- Connects two wires, end to end, in one way of a plastic terminal block; 0.14 A at most.
- Datum: centre of the way, on the floor of the link's bed.
- The way is 6.2 mm wide. The link's bed in it is 18.6 mm long and 0.6 mm deep.
- The way is 24 mm long and open at both ends. Ribs 2.3 mm thick part it from the next ways. Round a rib's end, from link to link, 8 mm of creepage is needed.
- A plastic peg, 2.3 mm in diameter, stands at the centre. It is melted to a head over the link and holds it down.
- Holes of 4.8 mm go down through the floor, 6 mm to each side of the peg.
- Above these holes, M3 x 5 screws with square washers clamp wire forks 0.8 mm thick. The screws need a thread, and there is no room for loose nuts.
- Tightened by hand with a screwdriver.
- Yearly number: 20,000.

Plain 1.2 mm strip would give an M3 screw barely more than two turns of thread. So the metal is drawn down into two collars, 1.1 mm deep, and tapped through. Together that is 2.3 mm, or 4.6 turns, with no separate nut.

Brass C260 suits this: it draws without cracking and conducts far better than 0.14 A requires. One progressive die pierces, draws, taps and blanks the link.

The collars are 4.2 mm across and drop into the 4.8 mm holes. The outline is 18 x 6 mm, so the way's sides, 0.1 mm off on each, take the screwdriver's torque. The 2.5 mm hole in the middle passes over the peg. Corners are rounded to 0.8 mm.

CAD program (build123d, mm):

```python
"""Terminal link. A strip with two drawn and tapped collars."""

from build123d import *

DOWN = (Align.CENTER, Align.CENTER, Align.MAX)
LINK_L, LINK_W, LINK_T, LINK_R, LINK_PITCH = 18, 6, 1.2, 0.8, 12  # the length leaves 3 mm of the way free at each end, for 8 mm of creepage round each rib
COLLAR_H = 1.1
PEG_HOLE = 2.5

with BuildPart() as p:
    with BuildSketch():
        RectangleRounded(LINK_L, LINK_W, LINK_R)
        Circle(PEG_HOLE / 2, mode=Mode.SUBTRACT)
    extrude(amount=LINK_T)
    with GridLocations(LINK_PITCH, 0, 2, 1):
        Cylinder((3 + LINK_T) / 2, COLLAR_H, align=DOWN)
        Hole(1.5)

result = p.part
```
